At the outer end of each arm of a spraying drone, this part covers the arm's end, takes knocks and carries a signal lamp; 12,000 are needed a year. Take x outward from the motor's upright axis and z up from the arm's axis. It screws to a flat plate, 70.6 mm wide, 2.5 thick and from z = -37.5 to 77.3, with corners of radius 12.3, whose outer face is at x = 56.5, through holes at y = ±31.5, z = -8 and 46. Side covers 74 mm wide end at x = 51.6; below z = -15.7 their edge slants back to x = 37 at z = -29, and the corner where the slant starts is rounded to a radius of 13. Between them the arm's clamp, 20 mm wide, ends at x = 54 and reaches down to z = -38. Above z = 70 a motor bell turns with a radius of up to 51.3 mm, and of 50.5 mm from z = 74 up. The lamp board, 54 x 58 x 1.6 mm, is centred at z = 19 with screws at y = ±23 and its inner face at x = 64. Its lens, 67 mm high and 34 wide, has a flange behind the opening and rises 7 mm from that flange. Expect sun, spray and daily hosing.

The lens is what a knock would break, so the shape starts there. The face lies at x = 78 and the lens reaches 82.5. Bumpers above and below it stand out to 90 and 85, and meet a flat obstacle first.

I mould it in PC-ABS, which is tough, with a 2.5 mm wall; a groove 1 mm deep in each bumper leaves 1.5 mm there. It must be a UV-stabilised grade, as plain PC-ABS turns brittle in the sun. The shell opens toward the arm and its sides taper by 3 degrees, so it leaves the mould along x. Four posts inside reach back to the plate and take tapping screws; two more hold the lamp board by its outer face. The window has 0.2 mm round the lens, whose flange is glued behind the wall.

The rear edge stops at x = 52, which leaves 0.4 mm to the side covers and about 1.5 mm to the turning bell where the guard's top passes it. Lower down, the skirt runs back under the arm's end.

The part in CadQuery (millimetres):

```python
"""Tip guard."""

import math
import cadquery as cq

DRAFT = 1
WALL = 2.5
BOARD_T = 1.6
PILOT_D, BOSS_D = 2.3, 6.5  # for 2.9 tapping screws
MOUNT_X = (-36, 54)
GUARD_X, GUARD_Y, GUARD_Z, GUARD_FACE = 38, 39, (-42, 81), 78
GUARD_HEM = [(20, -45), (52, -16, 14), (52, 120), (20, 120)]
GUARD_PROFILE = [(30, -60), (85, -60), (85, -25, 9), (GUARD_FACE, -17, 9), (GUARD_FACE, 56, 9), (90, 67, 9), (90, 100), (30, 100)]
GUARD_DENTS = [(90, 72), (85, -31)]  # in the two bumpers
GUARD_SCREWS = [(y, z) for z in (-8, 46) for y in (-31.5, 31.5)]
LENS_W = 34
LENS_H = 67
LENS_Z = 19
LAMP_X = 64
LAMP_SCREWS = [(-23, 0), (23, 0)]
Z = cq.Vector(0, 0, 1)


def outline(points, inset=0):
    """A polygon, moved in by inset; a third number gives a corner its own radius."""
    corners = [cq.Vector(p[0], p[1], 0) for p in points]
    radii = [p[2] if len(p) > 2 else 0 for p in points]
    moved = []
    for k, corner in enumerate(corners):
        a = (corner - corners[k - 1]).normalized()
        b = (corners[(k + 1) % len(corners)] - corner).normalized()
        radius = radii[k] and radii[k] - inset * math.copysign(1, a.cross(b).z)
        moved.append((corner + Z.cross(a + b) * (inset / (1 + a.dot(b))), radius))
    sketch = cq.Sketch().face(cq.Wire.makePolygon([p for p, _ in moved], close=True))
    for p, radius in moved:
        if radius:
            sketch = sketch.vertices(cq.selectors.NearestToPointSelector(p.toTuple())).fillet(radius).reset()
    return sketch


def across(x):
    """The plane across the guard at x, drawn in y and z."""
    return cq.Workplane("YZ", origin=(x, 0, 0))


def guard_section(inset):
    return (
        cq.Sketch()
        .rect(2 * (GUARD_Y - inset), GUARD_Z[1] - GUARD_Z[0] - 2 * inset)
        .vertices()
        .fillet(16 - inset)
        .reset()
    )


def guard_hem():
    return cq.Workplane("XZ", origin=(0, 80, 0)).placeSketch(outline(GUARD_HEM)).extrude(160)


def guard_hull(inset=0):
    profile = cq.Workplane("XZ", origin=(0, 50, 0)).placeSketch(outline(GUARD_PROFILE, inset)).extrude(100)
    hull = (
        cq.Workplane("YZ", origin=(GUARD_X, 0, sum(GUARD_Z) / 2))
        .placeSketch(guard_section(inset))
        .extrude(95 - GUARD_X, taper=3)
        .intersect(profile)
    )

    def on_rim(edge):
        # the rim of the front, without the lines that cross it
        c = edge.Center()
        return edge.BoundingBox().xmin > 70 and (abs(c.y) > 1 or not -35 < c.z < 73)

    return hull.edges().filter(on_rim).fillet(6 - inset)


guard = guard_hull().cut(guard_hull(WALL)).cut(guard_hem())

# screw bosses, kept inside the hull
bosses = (
    across(GUARD_FACE - WALL)
    .pushPoints([(y + math.copysign(1.2, y), z) for y, z in GUARD_SCREWS])
    .slot2D(BOSS_D + 2.4, BOSS_D)
    .extrude(MOUNT_X[1] + 2 * WALL - GUARD_FACE, taper=0.6)
)
guard = guard.union(bosses).intersect(guard_hull())

for x, z in GUARD_DENTS:
    guard = guard.cut(across(x).center(0, z).slot2D(40, 6).extrude(-1, taper=30))

# lamp bosses and their pilot holes
lamp_points = [(y, LENS_Z + z) for y, z in LAMP_SCREWS]
guard = guard.union(
    across(GUARD_FACE - 1)
    .pushPoints(lamp_points)
    .circle(BOSS_D / 2)
    .extrude(LAMP_X + BOARD_T - (GUARD_FACE - 1), taper=DRAFT)
)
guard = guard.cut(
    across(LAMP_X)
    .pushPoints(lamp_points)
    .circle((PILOT_D + 0.1) / 2)
    .extrude(GUARD_FACE - WALL - LAMP_X, taper=0.6)
)

# lens opening
guard = guard.cut(
    across(GUARD_FACE + 2)
    .center(0, LENS_Z)
    .slot2D(LENS_H + 0.4, LENS_W + 0.4, 90)
    .extrude(-(WALL + 3), taper=DRAFT)
)

# pilot holes of the guard's own screws
guard = guard.cut(
    across(MOUNT_X[1])
    .pushPoints(GUARD_SCREWS)
    .circle((PILOT_D + 0.1) / 2)
    .extrude(16, taper=0.6)
)

result = guard
```
